Inside an electric valve drive, a coil spring pushes a sliding clutch down its splined shaft. This part takes the spring's upper end and passes the force to a ball bearing.

Datum is the shoulder where the splines, 50 mm across their tips, end and the shaft steps down to 45 mm. The spring is 60 mm outside and 53 mm inside, and its top lies level with that shoulder. The bearing's lower face is 4 mm above it. Its inner ring measures 45 to 49.2 mm and turns with the shaft; its outer ring, 58 mm across, stands still during motor drive. So does the sleeve around both, which has a 62 mm bore up to the bearing's lower face and 58 mm beyond.

The spring gives 3.3 N/mm and is squeezed by 28 mm, or 40 mm with the clutch lifted: 92 to 132 N. The space is wet with gear oil. We build 300 a year.

The spring is wider than the bearing, yet its force may reach only the inner ring. So the seat is a stepped washer, turned from S355 bar.

The lower 3 mm is a flange of 60.5 mm, which covers the whole coil and stays 0.75 mm clear of the still sleeve. The top 1 mm narrows to 48.5 mm. That is inside the inner ring's 49.2 mm, so the flange stands 1 mm below the outer ring and the sleeve's step. A flat washer of full width would rub on both.

The 45.1 mm bore slides over the shaft, and its 4 mm of height fills the gap above the splines, so the bearing is pressed on until it meets the seat.

The load asks for no better steel. 132 N acts about 4 mm outside the narrow part, and the flange is 3 mm thick and 152 mm round at that diameter: 132 × 4 / (152 × 3² / 6) = 2.3 MPa.

CAD program (build123d, mm):

```python
"""Spring seat."""

from build123d import *

SPRING_D = 60
SPRING_SEAT_H = 4


def turned(outside, inside=None):
    """A solid about z. Both profiles rise, as (diameter, height) or (diameter, height, corner radius)."""
    outline = outside + (inside or [(0, outside[0][1]), (0, outside[-1][1])])[::-1]
    with BuildPart() as solid:
        with BuildSketch(Plane.XZ) as section:
            Polygon(*[(p[0] / 2, p[1]) for p in outline], align=None)
            for d, z, r in (p for p in outline if len(p) == 3):
                fillet(section.vertices().sort_by_distance((d / 2, z))[0], r)
        revolve(axis=Axis.Z)
    return solid.part


def plain(d, start, end):
    return [(d, start), (d, end)]


SPRING_SEAT = (plain(SPRING_D + 0.5, 0, SPRING_SEAT_H - 1) + plain(48.5, SPRING_SEAT_H - 1, SPRING_SEAT_H), plain(45.1, 0, SPRING_SEAT_H))

result = turned(*SPRING_SEAT)
```
